- The tip that touches the button on a button-pressing device. Users swap it by hand, without tools.
- Datum: pin axis and the flat underside of the arm that holds it; z up, mm.
- Holder: a T-slot open to +y. Throat 3.1 wide from z = 0 to 1.1; head space 4.8 wide from z = 1.1 to 2.3. The closed end is straight with rounded corners: at y = −1.55 in the throat, corner radius 1.5, and at y = −2.4 in the head space, corner radius 1.0. The arm's side lies at y = 3.6.
- Detent seats in both sides of the head space: 0.03 deep, 0.8 radius, at y = 2.6.
- The pressing face must lie at z = −8.8.
- It presses single keys 8 mm across; the device's wall is 7.8 from the axis.
- Load: 20 N upward along the axis.
- Indoors, −10 to 45 °C, white.
- 300,000 a year, plus spares.

Swapping by hand means that the pin slides in sideways and clicks. The head's top bears on the slot's roof, so the 20 N never reaches the detent.

It is moulded in ABS, parted along its axis. The head is 4.7 mm wide, 0.05 mm clear a side. Two pips stand 0.06 mm beyond the slot's sides and drop into 0.03 mm seats, so they stay lightly squeezed and the pin doesn't rattle. They work only near the end of the way in.

The tab under the head, 0.4 mm deep, gives a fingernail no hold: its outer end slopes away at 45° and its back runs into the stem. The pin comes out by a push toward +y with a fingertip on the back of the stem, close under the arm. At 3 mm below the arm the push acts 4.6 mm below the detent, and the head bears over about 5 mm. With friction of 0.2, the detent's 10 N then takes 10/(1 − 2 × 0.2 × 4.6/5) = 16 N, which a finger can give. On the foot it would take about 40 N, so the user's instructions must show where to push. The tab does no work and can be left out.

The stem is 3 mm across: 20 N over 6.8 mm² is about 3 MPa. The foot is 6.2 mm across, which leaves 0.9 mm all round on an 8 mm key, and its lower edge is chamfered by 0.5 mm.

CAD program (CadQuery, mm):

```python
"""Push pin."""

import cadquery as cq

ARM_W = 7.2
TEE_W, TEE_T, TEE_LIP, TEE_THROAT = 4.8, 1.2, 1.1, 3.1
TEE_PLAY = 0.05
PIP_Y = 2.6
PIP_R = 0.8
PIP_H = 0.06
TAB_L, TAB_H = 2.4, 0.4  # tab under the T-head
PIN_D, PIN_L = 3.0, 6.7
PIN_FLAT_DEEP, PIN_FLAT_L = 0.25, 5.4  # flat on the front of the stem
FOOT_D, FOOT_T, FOOT_CHAMFER = 6.2, 2.1, 0.5
LEAD_IN = 0.3


def tee_outline(width, radius):
    """One level of the T-joint, seen from above: closed behind the pin with rounded corners, open at the arm's +y side."""
    return (
        cq.Sketch()
        .push([(0, (ARM_W - width) / 4)])
        .rect(width, (width + ARM_W) / 2)
        .reset()
        .vertices("<Y")
        .fillet(radius)
        .reset()
    )


def pips(height):
    """The two rounds of the push pin's detent, standing a height beyond the sides of the T-slot."""
    x = TEE_W / 2 + height - PIP_R
    return cq.Sketch().push([(-x, PIP_Y), (x, PIP_Y)]).circle(PIP_R).reset()


pin = (
    cq.Workplane("XZ")
    .polyline([
        (0, 0),
        (0, -PIN_L - FOOT_T),
        (FOOT_D / 2 - FOOT_CHAMFER, -PIN_L - FOOT_T),
        (FOOT_D / 2, -PIN_L - FOOT_T + FOOT_CHAMFER),
        (FOOT_D / 2, -PIN_L),
        (PIN_D / 2, -PIN_L),
        (PIN_D / 2, 0),
    ])
    .close()
    .revolve(360, (0, 0), (0, 1))
)

# T-head, flush with the arm's far side
neck = cq.Workplane("XY").placeSketch(tee_outline(TEE_THROAT - 0.06, 1.5)).extrude(TEE_LIP + TEE_PLAY)
head = (
    cq.Workplane("XY", origin=(0, 0, TEE_LIP + TEE_PLAY))
    .placeSketch(tee_outline(TEE_W - 2 * TEE_PLAY, 1.05))
    .extrude(TEE_T - TEE_PLAY)
    .edges(">Z")
    .chamfer(0.2)
)

# Two pips click home in the last millimetre, at about 10 N; the rest of the way the head slides freely
detent = (
    cq.Workplane("XY", origin=(0, 0, TEE_LIP + 2 * TEE_PLAY))
    .placeSketch(pips(PIP_H))
    .extrude(TEE_T - LEAD_IN - TEE_PLAY)
)

# Tab close under the head, sloped at its outer end; it gives a nail no hold
tab = (
    cq.Workplane("YZ", origin=(0, ARM_W / 2, 0))
    .polyline([(0, 0), (-TAB_L, 0), (-TAB_L, -TAB_H), (-TAB_H, -TAB_H)])
    .close()
    .extrude(TEE_THROAT / 2 - 0.03, both=True)
)

# Flat on the stem
flat = (
    cq.Workplane("XY", origin=(PIN_D / 2 - PIN_FLAT_DEEP, 0, -TAB_H - PIN_FLAT_L))
    .box(PIN_D, PIN_D, PIN_FLAT_L, centered=(False, True, False))
)

result = pin.union(neck).union(head).union(detent).union(tab).cut(flat)
```
